Two of these posts join a robot's tablet holder to the hubs that tilt it, one on each side of the head, and they are in plain sight. Each stands on a flat of an aluminium hub, 15.5 mm from the tilt axis, where there is an M6 thread; nothing may reach deeper than 8.5 mm below the flat. The back of the steel holder plate is 31 mm from the axis, and an M5 screw comes through it from the front. An M10 nut and washer sit on the post behind the plate. When the tilt runs against its end stop, the servo can put 3.4 N m of bending into a post. That makes 400 a year.

Bending decides this part. An M6 thread alone would be overloaded by 3.4 N m, so the post gets a broad shoulder that is pulled down hard on the hub's flat and carries the moment as pressure.

The body is 10 mm across, threaded M10 for the nut, and 15.5 mm long, which fills the distance from flat to plate. Its shoulder bears on a ring of 6 to 10 mm. To stay closed under 3.4 N m it needs a preload of about 3,400/1.7 = 2.0 kN. The thinnest section, a 4.6 mm neck under the shoulder, then carries 120 MPa. The neck also lets the shoulder seat fully, since no half-cut thread is left in the corner.

The M6 tip is 8 mm long and stays inside the room allowed. The other end has an M5 hole, 11 mm deep, for the plate's screw. I turn it from stainless 303, which cuts well and stays bright without plating.

CAD program (OpenSCAD, mm):

```openscad
// Holder stud.

$fn = 96;

TILT_HUB_FLAT = 15.5;
STUD_D = 10;
STUD_TIP = 8;
STUD_TIP_D = 6;
STUD_RELIEF = [4.6, 2];  // diameter, length
STUD_BORE = 11;
STUD_BORE_D = 5;
STUD_CHAMFER = 0.8;
HOLDER_X = 31;
STUD_L = HOLDER_X - TILT_HUB_FLAT;

rotate_extrude()
    polygon([
        // tip
        [0, -STUD_TIP],
        [STUD_TIP_D / 2 - STUD_CHAMFER, -STUD_TIP],
        [STUD_TIP_D / 2, -STUD_TIP + STUD_CHAMFER],
        // relief
        [STUD_TIP_D / 2, -STUD_RELIEF[1]],
        [STUD_RELIEF[0] / 2, -STUD_RELIEF[1]],
        [STUD_RELIEF[0] / 2, 0],
        // body
        [STUD_D / 2, 0],
        [STUD_D / 2, STUD_L - STUD_CHAMFER],
        [STUD_D / 2 - STUD_CHAMFER, STUD_L],
        // bore
        [STUD_BORE_D / 2, STUD_L],
        [STUD_BORE_D / 2, STUD_L - STUD_BORE],
        [0, STUD_L - STUD_BORE]
    ]);
```
